- Job: hold an air baffle off the rear wall of a heated chamber, and lead the push of a shaking platform through the insulation into a steel pan behind.
- Along its axis, from the baffle's back face: the rear wall's front face is at 39.1 mm (0.91 mm stainless, to be sealed where the post goes through), and the pan's face is at 80.1 mm.
- The baffle is held by an M5 screw or stud that reaches 9.1 mm past its back face; the pan by an M5 screw that reaches 8.8 mm past its face.
- Push: up to 65 N along the axis, varying five times a second.
- Chamber normally at 80 °C and at times 120 °C, pan near room temperature. Little heat should leak along it.
- Four in each cabinet, 2,400 a year.

The push is small: 65 N on the section left round a thread, 107 mm², is 0.6 MPa. Heat and sealing matter more. In 304 stainless, 12.7 mm bar leaks 16 × 127e-6/0.040 × 55 K = 2.8 W from wall to pan; aluminium would leak about ten times that. Stainless also welds to the rear wall, and a round bar needs only a round hole and one ring of weld to seal it.

It is turned from bright bar and faced at both ends to 80.1 mm, so its length sets the distance from baffle to pan. Each end is tapped M5, 11 mm deep, which takes both screws without bottoming and leaves 3.85 mm of metal round the thread. The ends have 0.4 mm chamfers. Both are alike, so it can't be fitted the wrong way round.

The part in build123d (millimetres):

```python
"""Post."""

from build123d import *

THIN = 0.91
BAFFLE_Y = 484
PAN_Y = 565
POST_D = 12.7
POST_L = PAN_Y - BAFFLE_Y - THIN
ON = (Align.CENTER, Align.CENTER, Align.MIN)
CUT = Mode.SUBTRACT


def turned(points):
    """A solid of revolution about z; points are (r, z)."""
    with BuildPart() as part:
        with BuildSketch(Plane.XZ):
            Polygon(*points, align=None)
        revolve(axis=Axis.Z)
    return part.part


def tapped_hole(d, pitch, depth):
    """A blind thread down from z = 0, with three pitches of drilled hole and the drill's point under it."""
    r, end = (d - pitch) / 2, -depth - 3 * pitch
    return turned([(0, 0), (d / 2, 0), (d / 2, -depth), (r, -depth), (r, end), (0, end - 0.6 * r)])


with BuildPart() as post:
    Cylinder(POST_D / 2, POST_L, align=ON)
    chamfer(post.edges().filter_by(GeomType.CIRCLE), 0.4)
    with Locations(Plane.XY.offset(POST_L), Plane.YX):
        add(tapped_hole(5, 0.8, 11), mode=CUT)

result = post.part
```
